An operator starts and resets a factory cart at a small recess in its side. Behind the recess is a pocket made of rectangular tube, 254 x 203.2 outside with 4.8 walls. This panel closes the tube's back end. All positions count from the tube's middle.

What it has to hold:
- five standard 22 mm devices, each in a 22.3 hole: green lamp, reset button, key switch, emergency stop and selector;
- collars of 29.5, except for the stop's 40 mm head; contact blocks behind are 30 x 38.

What surrounds it:
- the recess opens through a window of 244 x 180 with 40 corner radii, centred on the tube;
- hands may be gloved, and a palm may hit the stop with 250 N;
- indoor dust. Ten a year.

A flat plate is enough, so it is cut from 3.04 mild steel sheet with its five holes and needs no second operation before welding. Over the tube's opening, a 250 N blow in the middle bends it by only about 0.25 mm, so it has no ribs or folds.

At 266 x 215.2 it stands 6 outside the tube all round. That rim gives the fillet weld a ledge.

The devices stand in two staggered rows. Lamp, key switch and selector are 70 apart in the upper row, 35 above the middle. Reset and stop sit 38 below, also 70 apart. Between the stop's head and the reset's collar there are 35 mm, so a gloved palm can strike one without the other. Every device stays well inside the window.

CAD program (build123d, mm):

```python
"""Control panel."""

from build123d import *

SHEET = 3.04
RECESS_TUBE = (254, 203.2)
PANEL_HOLE = 22.3  # IEC 60947-5-1 mounting hole
PANEL_SPOTS = [(-70, 35), (-35, -38), (0, 35), (35, -38), (70, 35)]  # lamp, reset, key, stop, selector


def holes(diameter, places):
    with BuildSketch() as sketch:
        with Locations(*places):
            Circle(diameter / 2)
    return sketch.sketch


with BuildPart() as panel:
    with BuildSketch():
        RectangleRounded(RECESS_TUBE[0] + 12, RECESS_TUBE[1] + 12, 10)
        add(holes(PANEL_HOLE, PANEL_SPOTS), mode=Mode.SUBTRACT)
    extrude(amount=SHEET)

result = panel.part
```
